Two satellite antennas on a drone must look over its canopy. Each stands on a post that rises from a clamp on a side arm, 315 mm from the aircraft's centre. Heights count from the arm's axis: the clamp's flat top is 32 mm up and has an M6 thread through 9 mm of metal, with the arm's wall directly beneath; the canopy's crest is 120 mm up. On the post sits a small dish with a socket 9.6 mm wide and 4 mm deep, held by a central M4 countersunk screw that reaches 7 mm into the post. The antenna rests 5 mm above the post's end and weighs 40 g. The post lives in rain and rotor vibration, and 2,000 are made a year.

The height follows from the canopy. To lift the antenna past 120 mm, the post needs at least 120 − 32 − 5 = 83 mm. I make it 87 mm, which puts the antenna's underside 4 mm above the crest.

Bright aluminium bar of 3/8 inch (9.5 mm) fits the dish's 9.6 mm socket as it comes, so the long surface needs no turning. 6061-T6 is light and takes good threads.

One end is turned to an M6 stud, 8.5 mm long. That is just short of the clamp's 9 mm, so it cannot press on the arm. A relief groove of 4.6 mm beneath the shoulder lets the post seat flat on the clamp, and the wide shoulder steadies it against vibration. The groove is the thinnest section, so the stud must be tightened well: to 2 N m, with medium thread locker. A post that was smooth and round along its whole length would give a spanner no hold for that, so I mill two flats on it for an 8 mm spanner, 8 mm apart and 8 mm long, starting 5 mm above the shoulder.

The other end is tapped M4, 10 mm deep, for the dish's screw.

CAD program (CadQuery, mm):

```python
"""Mast, the antenna's post; z from its shoulder, which sits on the clamp's top, 32 mm above the arm's axis."""

import cadquery as cq

MAST_D = 25.4 * 3 / 8
MAST_L = 87
MAST_STUD = 8.5


def turned(profile):
    """A solid of revolution: (radius, z) about Z."""
    return cq.Workplane("XZ").polyline(profile).close().revolve(360, (0, 0, 0), (0, 1, 0))


MAST_RELIEF, MAST_TAP, MAST_DRILL = (4.6, 2), 10, 13
MAST_FLATS = (8, 5, 8)                  # for an 8 mm spanner: distance apart, start above the shoulder, length

r, (neck, wide) = MAST_D / 2, MAST_RELIEF

post = turned([(0, -MAST_STUD), (2.3, -MAST_STUD), (3, 0.7 - MAST_STUD), (3, -wide), (neck / 2, -wide), (neck / 2, 0), (r, 0), (r, MAST_L),
               (2, MAST_L), (2, MAST_L - MAST_TAP), (1.65, MAST_L - MAST_TAP), (1.65, MAST_L - MAST_DRILL + 1), (0, MAST_L - MAST_DRILL)])

apart, start, length = MAST_FLATS

flats = (
    cq.Workplane("XY", origin=(0, 0, start))
    .pushPoints([(0, side * (apart + MAST_D) / 2) for side in (-1, 1)])
    .rect(MAST_D, MAST_D)
    .extrude(length)
)

mast = post.cut(flats)

result = mast
```
